Under a toy's battery box hangs a small switch board that fingers must not reach. It needs an enclosure. Datum: table under the box's middle, z up.
- Box underside: z = 11. Bosses at x = −15 and 8, y = 0 end at z = 3.2 and take 2 mm tapping screws with heads 1.7 mm high.
- Board: z = 9 to 10.6; 24 mm wide from x = −23.9 to 24.5, and 31 mm wide from −23.9 left to −29.8.
- The switch hangs from the board down to z = 4.5, at x = 18.3 to 24.3.
- The box's feet span x = ±22.4; pin tips reach in to y = ±13.55.
- A knob 6 mm square, centred at z = 6.75, leaves at the right and slides 3 mm each way. Its flange, 1.2 × 16.4 × 6.8 mm, starts at x = 24.65. Finger force must not reach the switch.
- Solder tabs 0.4 × 2.6 mm leave both sides at x = −24.1, against the box.
- 50,000 a year.

The enclosure is a tub with 1.1 mm walls and a 1.2 mm floor, open toward the box. It follows the board with 0.2 mm of play. Its body is 26.6 mm wide, which just passes between the pin tips, and it widens only beyond the feet.

The underside sits at z = 2, so the screw heads clear the table by 0.3 mm. The floor bears on the two bosses, and six ribs keep the board up.

The knob's notch is 12 mm wide at its lower end. The 6 mm knob meets its flanks after 3 mm each way, so the cover stops the finger. Behind the end wall a groove takes the flange with 0.2 mm in front. A low rail props the switch and, with the board's end, backs the flange when someone pushes inward. Nothing in the cover stops the knob upward, though, since the notch must be open there to pass over the knob. A flange 6.8 mm high ends at z = 10.15, 0.85 mm under the box, so a finger that lifts the knob loads the switch. The knob's designer is therefore asked to grow the flange 0.7 mm at its top, to 7.5 mm and z = 10.85, so that the box stops it after 0.15 mm. The groove is open at the top and takes the taller flange as it is. The knob then goes on one way up only: upside down, its flange would reach 0.55 mm into the floor and keep the cover from closing. Shallow notches let the tabs out.

Every feature opens upward. The cover is therefore injection moulded in transparent ABS (MABS) without slides, and the clear tint shows the board inside.

The part in FreeCAD (millimetres):

```python
"""Switch cover."""

import math

import FreeCAD as App
import Part
from FreeCAD import Vector

PITCH = 9
DRAFT = 0.6  # degrees
SCREW_CLEAR = 2.3
BOX_FLOOR = 1.2
BOX_Z = 11
STRIP = 0.4
TAB_Y = 19
TAB_LEG_X = -24.1
TAB_LEG = 2.6
BOARD_LEFT, BOARD_RIGHT, BOARD_WIDTH, BOARD_THICK = -29.8, 24.5, 24, 1.6  # with its cover it passes between the tips of the feet's pins
HEAD_RIGHT, HEAD_WIDTH = -23.9, 31  # beyond the feet it widens, to take the end contacts' tails
BOARD_Z = BOX_Z - STRIP - BOARD_THICK  # its component side, which faces down
COVER_Z, COVER_WALL, COVER_PLAY = 2, 1.1, 0.2
COVER_SCREWS = [(-15, 0), (8, 0)]
SWITCH_X, SWITCH_SIZE, SWITCH_THROW = 21.3, (6, 16, 4.5), 3  # under the box's open side, where a fingertip reaches its knob
KNOB = 6
KNOB_X = BOARD_RIGHT + 0.15
KNOB_FLANGE = (1.2, 16.4, 7.5)  # its height as asked of the knob's designer: from z = 3.35 to 10.85, so that the box stops a lift
KNOB_Z, COVER_END = BOARD_Z - SWITCH_SIZE[2] / 2, KNOB_X + KNOB_FLANGE[0] + 0.2


def strip_outline(width, front, back, radius, inset=0):
    r = radius - inset
    x1, x2 = front + radius, back - radius
    y = width / 2 - radius
    arcs = [Part.makeCircle(r, Vector(cx, cy, 0), Vector(0, 0, 1), angle, angle + 90)
            for cx, cy, angle in ((x2, y, 0), (x1, y, 90), (x1, -y, 180), (x2, -y, 270))]
    edges = []
    for arc, following in zip(arcs, arcs[1:] + arcs[:1]):
        edges += [arc, Part.makeLine(arc.valueAt(arc.LastParameter), following.valueAt(following.FirstParameter))]
    return Part.Wire(edges)


def cover_outlines(inset=0, draft=0):
    """Round the board's body, with the knob's groove at its end, and round the board's head."""
    wall = COVER_WALL - inset
    return [strip_outline(width + 2 * (COVER_PLAY + wall), left - wall, right + wall, 0.5 + wall, draft)
            for width, left, right in ((BOARD_WIDTH, HEAD_RIGHT - 3, COVER_END), (HEAD_WIDTH, BOARD_LEFT - COVER_PLAY, HEAD_RIGHT + COVER_PLAY))]


def cover_solids(bottom, inset=0):
    """From the box's open side down to bottom, narrowing with the draft."""
    draft = (BOX_Z - bottom) * math.tan(math.radians(DRAFT))
    return [Part.makeLoft([wide.translated(Vector(0, 0, BOX_Z)), narrow.translated(Vector(0, 0, bottom))], True, True)
            for wide, narrow in zip(cover_outlines(inset), cover_outlines(inset, draft))]


def rib(x, y, bottom, top):
    draft = (top - bottom) * math.tan(math.radians(DRAFT))
    wires = []
    for z, inset in ((bottom, 0), (top, draft)):
        dx, dy = 1.1 / 2 - inset, 2 / 2 - inset
        wires.append(Part.makePolygon([Vector(x - dx, y - dy, z), Vector(x + dx, y - dy, z), Vector(x + dx, y + dy, z),
                                       Vector(x - dx, y + dy, z), Vector(x - dx, y - dy, z)]))
    return Part.makeLoft(wires, True, True)


def cover_notches():
    """For the knob, whose travel ends at its flanks, and for the two tabs."""
    low, half = KNOB_Z - KNOB / 2 - 0.1, KNOB / 2 + SWITCH_THROW
    profile = Part.makePolygon([Vector(KNOB_X, y, z) for y, z in
                                ((-half, low), (half, low), (half + 0.4, BOX_Z), (-half - 0.4, BOX_Z), (-half, low))])
    knob = Part.Face(profile).extrude(Vector(PITCH, 0, 0))
    length, height = TAB_LEG + 0.6, STRIP + 0.05
    tabs = Part.makeBox(length, 2 * TAB_Y, height, Vector(TAB_LEG_X - length / 2, -TAB_Y, BOX_Z - height))
    return [knob, tabs]


floor = COVER_Z + BOX_FLOOR
body, head = cover_solids(COVER_Z)
cover = body.fuse(head).removeSplitter()
for hollow in cover_solids(floor, COVER_WALL):
    cover = cover.cut(hollow)

# ribs that hold the board up
ribs = [rib(x, side * (BOARD_WIDTH / 2 - 0.3), floor, BOARD_Z - 0.15)
        for x in (-SWITCH_X, 0, SWITCH_X) for side in (-1, 1)]
# a rail props the switch; with the board's end it backs the knob's flange
rail = Part.makeBox(1.1, BOARD_WIDTH + 1, BOARD_Z - SWITCH_SIZE[2] - 0.1 - floor,
                    Vector(BOARD_RIGHT - 1.1, -(BOARD_WIDTH + 1) / 2, floor))
cover = cover.multiFuse(ribs + [rail]).removeSplitter()

for notch in cover_notches():
    cover = cover.cut(notch)
for x, y in COVER_SCREWS:
    cover = cover.cut(Part.makeCylinder(SCREW_CLEAR / 2, floor, Vector(x, y, 0)))

result = cover.removeSplitter()
Part.show(result)
```
